Design the shaft of a 1 kW servo motor. Depths count from the mounting face, minus towards the driven machine. The output end is 22 h6 from -55 to a shoulder at -8, with an 8 x 7 x 45 key flush with the end and an M6 thread. A 25 mm lip seal runs between -6.5 and 0.5. A 6205 bearing lies from 3 to 18, with a 25 x 1.2 circlip in front of it, and a 6204 from 83 to 97. Between them a rotor core of 30 mm bore, with a 3.9 mm wide, 1.3 mm high tab inside, fills 26 to 76, with a 3 mm balance ring at each end. The rear shield leaves a 17 mm hole for the shaft from 100.2 to 102.5. An encoder hub of 6 mm bore seats at 104.5 and has an M3 screw and a 1.5 mm pin, 5 mm off centre. Loads are 14.3 N m, 670 N sideways at mid-key and 200 N lengthways, at up to 3000 rpm. 10,000 a year.

Everything is arranged around one 33 mm collar, from 18 to 23 mm. The front bearing is pressed against it from the front, the rings and core from the rear, and diameters fall away on both sides so that each bearing slides on freely until its own seat.

C45 is turned from bar, and the seats and the 5.99 mm encoder stub are ground in one holding, so the encoder runs true to the bearings. That takes a 60° centre at each end, so both threaded holes have 60° countersinks, 8 mm wide at the M6 and 4 mm at the M3. A 90° countersink or a bare hole would touch the grinder's centre only on the thread's edge. The seal's track is induction hardened. Bearing seats are 0.01 mm oversize, the core's seat 0.04 mm.

Bending peaks at the front bearing: 670 N × 43 mm = 28.8 N m, or about 19 MPa at 25 mm diameter, low for C45. The key seat is 4 mm deep and open at the end, so the key sits flush there. A 4 mm groove takes the core's tab, and run-outs 0.25 mm deep free the grinding wheel at three shoulders.

The part in FreeCAD (millimetres):

```python
"""Shaft."""

import math

import FreeCAD as App
import Part
from FreeCAD import Vector

PITCH = {3: 0.5, 4: 0.7, 5: 0.8, 6: 1.0}
LEAD_IN = 0.5
LAMINATIONS = 100
LAMINATION_T = 0.5
CORE_AT = 26
CORE_L = LAMINATIONS * LAMINATION_T
ROTOR_BORE = 30
ROTOR_FIT = 0.04
GROOVE_W = 4
GROOVE_H = 1.5
BALANCE_T = 3
SHAFT_D, SHAFT_OUT, SHOULDER_OUT = 21.99, 55, 8
KEY_W, KEY_H, KEY_L, KEY_SEAT, KEY_FIT = 8, 7, 45, 4, 0.03  # the seat is P9
END_THREAD, END_SINK_D, STUB_SINK_D = 18, 8, 4  # both sinks are 60° centres for grinding: 3 ** 0.5 times their radius deep
TRACK_D = 24.98  # under the lip seal
CLIP_GROOVE_D = 23.9
CLIP_GROOVE_W = 1.3
FRONT_BEARING, FRONT_BEARING_AT = (25, 52, 15), 3  # 6205: bore, outside, width
REAR_BEARING, REAR_BEARING_AT = (20, 47, 14), 83  # 6204
BEARING_FIT = 0.01
FRONT_BEARING_END, REAR_BEARING_END = FRONT_BEARING_AT + FRONT_BEARING[2], REAR_BEARING_AT + REAR_BEARING[2]
SHAFT_COLLAR_D, SEAT_AT, SEAT_END = 33, CORE_AT - BALANCE_T, CORE_AT + CORE_L + BALANCE_T + 1
SHOULDER_D, NECK_D, STUB_D, STUB_L, STUB_THREAD = 26, 16, 5.99, 5, 6
UNDERCUT_W, UNDERCUT_H = 1.5, 0.25  # run-outs for the grinding wheel
COVER_AT = 102
COVER_PILOT_H = 2.5
HUB_AT = COVER_AT + COVER_PILOT_H
HUB_PIN = (1.5, 8, 0.3)
HUB_PIN_Y = 5
HUB_PIN_OUT = 3
SHAFT_PIN_DEPTH = HUB_PIN[1] - HUB_PIN_OUT + 0.5
UP, DOWN = Vector(0, 0, 1), Vector(0, 0, -1)


def half_section(points):
    """Points (radius, z), to be revolved about Z."""
    corners = [Vector(r, 0, z) for r, z in points]
    return Part.Face(Part.makePolygon(corners + corners[:1]))


def slot(width, start, centre, y, height):
    """A slot along Z, square at start and round about centre, rising from y."""
    r = width / 2
    tip = centre + math.copysign(r, centre - start)
    a, b = Vector(-r, y, start), Vector(-r, y, centre)
    c, d = Vector(r, y, centre), Vector(r, y, start)
    wire = Part.Wire([
        Part.makeLine(a, b),
        Part.Arc(b, Vector(0, y, tip), c).toShape(),
        Part.makeLine(c, d),
        Part.makeLine(d, a)])
    return Part.Face(wire).extrude(Vector(0, height, 0))


def tapped(size, depth, at, direction):
    """A blind tapped hole, drilled one and a half pitches deeper."""
    thread = Part.makeCylinder(size / 2, depth, at, direction)
    drill = Part.makeCylinder((size - PITCH[size]) / 2, depth + 1.5 * PITCH[size], at, direction)
    return [thread, drill]


def sink(diameter, at, direction):
    return Part.makeCone(diameter / 2, 0, 3 ** 0.5 * diameter / 2, at, direction)


FRONT_SEAT_D, CORE_SEAT_D, REAR_SEAT_D = FRONT_BEARING[0] + BEARING_FIT, ROTOR_BORE + ROTOR_FIT, REAR_BEARING[0] + BEARING_FIT
SHAFT_END = HUB_AT + STUB_L
UNDERCUTS = [(SHAFT_D, -SHOULDER_OUT - UNDERCUT_W), (FRONT_SEAT_D, FRONT_BEARING_END - UNDERCUT_W), (REAR_SEAT_D, REAR_BEARING_AT)]

c, out, track, front, collar = LEAD_IN, SHAFT_D / 2, TRACK_D / 2, FRONT_SEAT_D / 2, SHAFT_COLLAR_D / 2
core, rear, groove = CORE_SEAT_D / 2, REAR_SEAT_D / 2, FRONT_BEARING_AT - CLIP_GROOVE_W
shaft = half_section([
    (0, -SHAFT_OUT), (out - c, -SHAFT_OUT), (out, c - SHAFT_OUT), (out, -SHOULDER_OUT), (track - c, -SHOULDER_OUT), (track, 2 * c - SHOULDER_OUT),
    (track, groove), (CLIP_GROOVE_D / 2, groove), (CLIP_GROOVE_D / 2, FRONT_BEARING_AT), (front, FRONT_BEARING_AT),
    (front, FRONT_BEARING_END), (collar, FRONT_BEARING_END), (collar, SEAT_AT), (core, SEAT_AT), (core, SEAT_END - 2 * c), (core - c, SEAT_END),
    (SHOULDER_D / 2, SEAT_END), (SHOULDER_D / 2, REAR_BEARING_AT), (rear, REAR_BEARING_AT), (rear, REAR_BEARING_END - c), (rear - c, REAR_BEARING_END),
    (NECK_D / 2, REAR_BEARING_END), (NECK_D / 2, HUB_AT), (STUB_D / 2, HUB_AT), (STUB_D / 2, SHAFT_END - c), (STUB_D / 2 - c, SHAFT_END),
    (0, SHAFT_END)]).revolve(Vector(0, 0, 0), UP, 360)

for diameter, start in UNDERCUTS:
    at = Vector(0, 0, start)
    ring = Part.makeCylinder(diameter / 2 + c, UNDERCUT_W, at).cut(
        Part.makeCylinder(diameter / 2 - UNDERCUT_H, UNDERCUT_W, at))
    shaft = shaft.cut(ring)

# key seat, open at the shaft's end
shaft = shaft.cut(slot(KEY_W - KEY_FIT, -SHAFT_OUT, KEY_L - KEY_W / 2 - SHAFT_OUT, out - KEY_SEAT, KEY_H))
# groove for the laminations' tabs
shaft = shaft.cut(slot(GROOVE_W, SEAT_END, CORE_AT, ROTOR_BORE / 2 - GROOVE_H, GROOVE_W))

front_end, stub_end = Vector(0, 0, -SHAFT_OUT), Vector(0, 0, SHAFT_END)
holes = tapped(6, END_THREAD, front_end, UP) + [sink(END_SINK_D, front_end, UP)]
holes += tapped(3, STUB_THREAD, stub_end, DOWN) + [sink(STUB_SINK_D, stub_end, DOWN)]
holes.append(Part.makeCylinder(HUB_PIN[0] / 2, SHAFT_PIN_DEPTH, Vector(0, HUB_PIN_Y, HUB_AT), DOWN))
for hole in holes:
    shaft = shaft.cut(hole)

result = shaft.removeSplitter()
Part.show(result)
```
